A foam-hulled survey board gets dragged over gravel, and its underside needs a tough covering that also closes the fitting pockets there. From the instrument well's axis, y toward the bow, the bottom is flat from y -147 to 270. It then curves up at 1200 mm radius to the bow at y 796, and at 1000 mm radius to the stern at y -469. The hull is at most 628 mm wide, with a bevel along its lower edge that starts about 17 mm inside the widest line amidships and about 28 mm inside it at the bow. A stern notch reaches forward to y -304. Keep open the 129 mm well, whose sleeve has a 170 mm flange flush with the foam, and two drains of 34 by 16 mm at (±44, -128). It sees sun, frost and river water, and the whole board should stay light. We need 200 a year.

Polypropylene sheet, 0.8 mm thick, resists scraping and adds little mass. It must be an impact copolymer with a UV stabiliser: plain homopolymer turns brittle near 0 °C, and unstabilised sheet does so in the sun. The bottom curves only fore and aft, so the skin can be cut flat and bent hot over a form, with no mould of its own.

The outline runs 22 mm inside the hull's widest line, and 31 mm at the bow. Amidships that leaves the edge about 5 mm short of the bevel, on the flat of the bottom, where a stone sliding up the bevel is less likely to catch and peel it.

The well's hole is 131 mm. It clears the bore by 1 mm all round and laps the sleeve's flange by 19.5 mm, so the joint between sleeve and foam is covered. The two drain slots are 36 by 18 mm, 1 mm clear of the hull's all round. The stern edge follows the notch 3 to 4 mm clear of it.

CAD program (build123d, mm):

```python
"""Bottom skin. x and y run from the well's axis, y to the bow; z runs up from 50 below the flat of the foam's bottom."""

import math
from build123d import *

RAIL = [
    (267, -520, 112, 150, 180, 14, 195),
    (272, -451, 108, 145, 173, 16, 187),
    (283, -300, 78, 115, 148, 34, 171),
    (294, -150, 66, 95, 121, 45, 150),
    (304, 0, 66, 88, 108, 50, 137),
    (312, 180, 66, 88, 106, 50, 135),
    (314, 360, 70, 90, 110, 50, 140),
    (305, 520, 94, 110, 127, 46, 156),
    (272, 650, 128, 141, 155, 40, 181),
    (205, 740, 160, 170, 181, 32, 201),
    (110, 783, 180, 189, 198, 22, 213),
    (0, 796, 186, 194, 203, 18, 217),
]
NOTCH = [(0, -302), (110, -328), (177, -372), (203, -428)]  # the transom, from the centre line to a prong
BOTTOM_Z, BOW_ROCKER_Y, BOW_ROCKER_R, STERN_ROCKER_R = 50, 270, 1200, 1000
NOSE_Y, NOSE_Z, NOSE_R = -455, 145, 44  # the round end of a prong
SCUPPER_X, SCUPPER_Y, SCUPPER_L, SCUPPER_W = 44, -128, 36, 18
SKIN_T, SKIN_INSET, SKIN_BOW_INSET = 0.8, 22, 31  # the skin ends short of the bevel, which is widest at the bow
SLEEVE_BORE = 129
SIDES = (1, -1)


def polar(radius, degrees, *z):
    return (radius * math.cos(math.radians(degrees)), radius * math.sin(math.radians(degrees)), *z)


STERN_ROCKER = math.degrees(math.acos((STERN_ROCKER_R + BOTTOM_Z - NOSE_Z) / (STERN_ROCKER_R - NOSE_R)))
STERN_ROCKER_Y = NOSE_Y + polar(STERN_ROCKER_R - NOSE_R, STERN_ROCKER)[1]
BOW_ROCKER = 28


def rail_ring(places):
    """A closed line round the hull; places gives its inset from the widest line and its height at each row of RAIL."""
    plan = [Vector(x, y) for x, y, *_ in RAIL] + [Vector(-RAIL[-2][0], RAIL[-2][1])]
    half = []
    for k, (inset, z) in enumerate(places):
        along = (plan[k + 1] - plan[max(k - 1, 0)]).normalized()
        half.append(plan[k] + Vector(-along.Y, along.X) * inset + Vector(0, 0, z))
    run = [0]
    for a, b in zip(plan, plan[1:-1]):
        run.append(run[-1] + (b - a).length)
    points = half + [Vector(-p.X, p.Y, p.Z) for p in half[-2::-1]]
    curve = Edge.make_spline(points, parameters=run + [2 * run[-1] - s for s in run[-2::-1]])
    return Wire([curve, Edge.make_line(points[-1], points[0])])


def rocker(below=0):
    """Points (y, z) of the bottom's side view: stern end, middle and start of the stern arc; start, middle and end of the bow arc."""
    arcs = ((STERN_ROCKER_Y, STERN_ROCKER_R, (-STERN_ROCKER, -STERN_ROCKER / 2, 0)), (BOW_ROCKER_Y, BOW_ROCKER_R, (0, BOW_ROCKER / 2, BOW_ROCKER)))
    return [Vector(y, BOTTOM_Z + r) + Vector(polar(r + below, a - 90)) for y, r, angles in arcs for a in angles]


def notch_outline(z, wider):
    half = [Vector(x + wider * x / NOTCH[-1][0], y + wider * (1 - (x / NOTCH[-1][0]) ** 2), z) for x, y in NOTCH]
    points = [Vector(-p.X, p.Y, z) for p in half[:0:-1]] + half
    corners = [points[-1], Vector(points[-1].X, -600, z), Vector(points[0].X, -600, z), points[0]]
    curve = Edge.make_spline(points, parameters=list(range(len(points))))
    return Wire([curve, *(Edge.make_line(a, b) for a, b in zip(corners, corners[1:]))])


def skin_plan():
    """The bottom skin seen from above."""
    with BuildSketch() as plan:
        add(Face(rail_ring([(SKIN_INSET, 0)] * (len(RAIL) - 2) + [(SKIN_BOW_INSET, 0)] * 2)))
        add(Face(notch_outline(0, 2)), mode=Mode.SUBTRACT)
        with Locations((0, rocker()[0].X + 2)):
            Rectangle(800, 200, align=(Align.CENTER, Align.MAX), mode=Mode.SUBTRACT)
        Circle(SLEEVE_BORE / 2 + 1, mode=Mode.SUBTRACT)
        with Locations(*[(side * SCUPPER_X, SCUPPER_Y) for side in SIDES]):
            RectangleRounded(SCUPPER_L, SCUPPER_W, 6, mode=Mode.SUBTRACT)
    return plan.sketch


inner, outer = rocker(), rocker(SKIN_T)
with BuildPart() as skin:
    with BuildSketch(Plane.YZ):
        with BuildLine():
            for keel in (inner, outer):
                ThreePointArc(*keel[:3])
                Line(*keel[2:4])
                ThreePointArc(*keel[3:])
            Line(inner[0], outer[0])
            Line(inner[5], outer[5])
        make_face()
    extrude(amount=400, both=True)
    extrude(skin_plan(), amount=250, dir=(0, 0, 1), mode=Mode.INTERSECT)

result = skin.part
```
